Two small scrubbing brushes sit under a pool cleaner's body, one each side of its water inlet. This is the block that holds the bristles. Datum: the middle of the block in plan; z from the floor, in mm.

- The socket is 21.3 (x) by 102.5 (y), with a ceiling at z = 37.5. It is open below z = 20.
- The socket's corner at -x, +y is cut off, from about x = -1 to y = 39.
- The ceiling is a 2.5 deck. A window 10.8 by 3.4 goes through it, beside x = -10.4 at y = -6.
- Below the window the socket's -x wall is cut away from y = -13 to 1, up to the ceiling. The space there is free out to x = -14.4, for a catch and the blade that frees it.
- A steel strip's foot comes in from -x at y = 10.8 to 11.2 and z = 30 to 36, reaching 1.8 inside the block. The block must keep it from dropping.
- Bristles lean 12 degrees to +y, in stapled bundles 4 wide and 6 deep.
- Owners replace it from below with a screwdriver blade.
- 60,000 a year, one shape for both sides.

This is a wear piece that owners snap in and out, so I choose polypropylene, which forgives a bent hook. It is injection moulded, with the bristle holes drilled at 12 degrees afterwards.

The block is 20.8 by 102 mm, a quarter of a millimetre clear all round, with one corner cut to match the socket. It can't go in back to front, so the bristles always trail the right way.

It is a shallow box with a 3 mm plate and 1.7 mm walls. Only the 19 tufts, in rows of 9 and 10, stand in thicker bosses, which keeps 2 mm under the middle of each hole, and 1.6 mm at the high edge of its tilted floor. One arm, 10 mm wide and 1.5 mm thick, rises through the deck's window and catches on top with 0.7 mm. Over 13 mm of free length that strains it by about 0.9 %.

A notch in the side wall takes the strip's foot, and the material under the notch holds it up.

The part in CadQuery (millimetres):

```python
"""Centre brush."""

import math
import cadquery as cq

DRAFT, LEAST_DRAFT = 0.6, 0.55  # degrees, on hidden ribs and on guides and bores
BODY_WALL = 2.5
DECK_Z = 40
UNDER_DECK_Z = DECK_Z - BODY_WALL
BARB = 0.7
CATCH_GAP = 0.2
CENTRE_HOOK_SIZE = (10, 1.5)
LEAN = 12
TUFT_HOLE_D = 4
TUFT_DEPTH = 6
BRUSH_PLATE = 3
TUFT_FLOOR = 2  # the leaning holes are drilled blind: the staple clamps the tuft's fold on this floor, which bears the head's load
CENTRE_Z = 24
CENTRE_HOOK_Y = -6
CENTRE_OUTLINE = [(-10.4, -51, 3), (10.4, -51, 3), (10.4, 51, 3), (-1, 51, 2), (-10.4, 39, 2)]
CENTRE_TUFTS = [(x, -44.6 + 9.3 * k) for x, count in ((-4.2, 9), (4.2, 10)) for k in range(count)]
CENTRE_WALL = 1.7
TUFT_BOSS = (-3.4, 3.4, -3.4, 4.6, 3.3)
DRUM_ROOT = 11.8
TAB_THICK = 0.3
TAB_Z = 30
TAB_ANGLE = -21
TAB_PRELOAD = 0.17
TAB_SLOT = 2.1


def tan(degrees):
    return math.tan(math.radians(degrees))


def polar(radius, degrees):
    return radius * math.cos(math.radians(degrees)), radius * math.sin(math.radians(degrees))


def rectangle(x0, x1, y0, y1, radius=0):
    return [(x0, y0, radius), (x1, y0, radius), (x1, y1, radius), (x0, y1, radius)]


def outline(corners, z, inset):
    """A closed wire of lines and corner arcs at height z, moved inward by inset."""
    bends = []
    for before, (x, y, radius), after in zip(corners[-1:] + corners[:-1], corners, corners[1:] + corners[:1]):
        come = cq.Vector(x - before[0], y - before[1], 0).normalized()
        go = cq.Vector(after[0] - x, after[1] - y, 0).normalized()
        turn = math.atan2(come.cross(go).z, come.dot(go))
        inward = cq.Vector(-come.y - go.y, come.x + go.x, 0).normalized()
        corner = cq.Vector(x, y, z) + inward * (inset / math.cos(turn / 2))
        radius = radius and max(radius - math.copysign(1, turn) * inset, 0.2)
        leg, sag = radius * math.tan(abs(turn) / 2), math.copysign(radius / math.cos(turn / 2) - radius, turn)
        bends.append((corner - come * leg, corner + inward * sag, corner + go * leg))
    edges = []
    for bend, following in zip(bends, bends[1:] + bends[:1]):
        if (bend[0] - bend[2]).Length > 1e-6:
            edges.append(cq.Edge.makeThreePointArc(*bend))
        edges.append(cq.Edge.makeLine(bend[2], following[0]))
    return cq.Wire.assembleEdges(edges)


def prism(corners, z0, z1, draft, inset=0.0):
    """An outline extruded from z0 to z1, narrowing by the draft."""
    return cq.Solid.makeLoft([outline(corners, z0, inset), outline(corners, z1, inset + (z1 - z0) * tan(draft))], True)


def hook(width, thick, z0, catch_z, barb=BARB):
    """A snap arm behind the plane y = 0, with its barb toward +y. It leans by the mould's draft."""
    back = (catch_z - z0) * tan(DRAFT)
    top = catch_z + 2 + 2 * barb
    side = [(-back, z0), (0, catch_z), (barb + 0.1, catch_z), (barb + 0.1, catch_z + 0.6), (-0.6, top), (0.1 - thick, top), (-thick - back, z0)]
    return (
        cq.Workplane("YZ")
        .polyline(side)
        .close()
        .extrude(width, both=True)
        .intersect(prism(rectangle(-width / 2, width / 2, -5, 5), z0 - 0.1, top + 1, LEAST_DRAFT))
    )


CENTRE_HOOK = cq.Location(cq.Vector(CENTRE_OUTLINE[0][0], CENTRE_HOOK_Y, 0), cq.Vector(0, 0, 1), 90)
TAB_Y = polar(DRUM_ROOT, TAB_ANGLE)[0] - TAB_PRELOAD
TAB_SLOT_Y = (TAB_Y + (TAB_THICK - TAB_SLOT) / 2, TAB_Y + (TAB_THICK + TAB_SLOT) / 2)

plate_z, side_x = CENTRE_Z + BRUSH_PLATE, CENTRE_OUTLINE[0][0]

tuft_boss = prism(rectangle(*TUFT_BOSS), plate_z, CENTRE_Z + TUFT_DEPTH + TUFT_FLOOR, 1)
# The leaning blind hole for a tuft, from its floor out through the brush's face.
tuft_hole = cq.Solid.makeCylinder(
    TUFT_HOLE_D / 2,
    TUFT_DEPTH + 1,
    cq.Vector(0, 0, CENTRE_Z + TUFT_DEPTH),
    cq.Vector(0, *polar(1, LEAN - 90)),
)
tufts = cq.Workplane("XY").pushPoints(CENTRE_TUFTS)

block = (
    cq.Workplane(obj=prism(CENTRE_OUTLINE, CENTRE_Z, UNDER_DECK_Z, DRAFT))
    .cut(cq.Workplane(obj=prism(CENTRE_OUTLINE, plate_z, DECK_Z, -DRAFT, CENTRE_WALL + 0.1)))
    .cut(cq.Workplane(obj=prism(rectangle(-6.6, 6.6, -3, 1), plate_z, DECK_Z, -DRAFT).moved(CENTRE_HOOK)))
    .cut(cq.Workplane(obj=prism(rectangle(side_x - 1, 0, *TAB_SLOT_Y), TAB_Z - 0.1, DECK_Z, -DRAFT)))  # takes the steel strip's foot
    .union(cq.Workplane(obj=hook(*CENTRE_HOOK_SIZE, plate_z - 0.5, DECK_Z + CATCH_GAP).val().moved(CENTRE_HOOK)))
    .union(tufts.eachpoint(lambda place: tuft_boss.moved(place)))
    .cut(tufts.eachpoint(lambda place: tuft_hole.moved(place)))
)

result = block
```
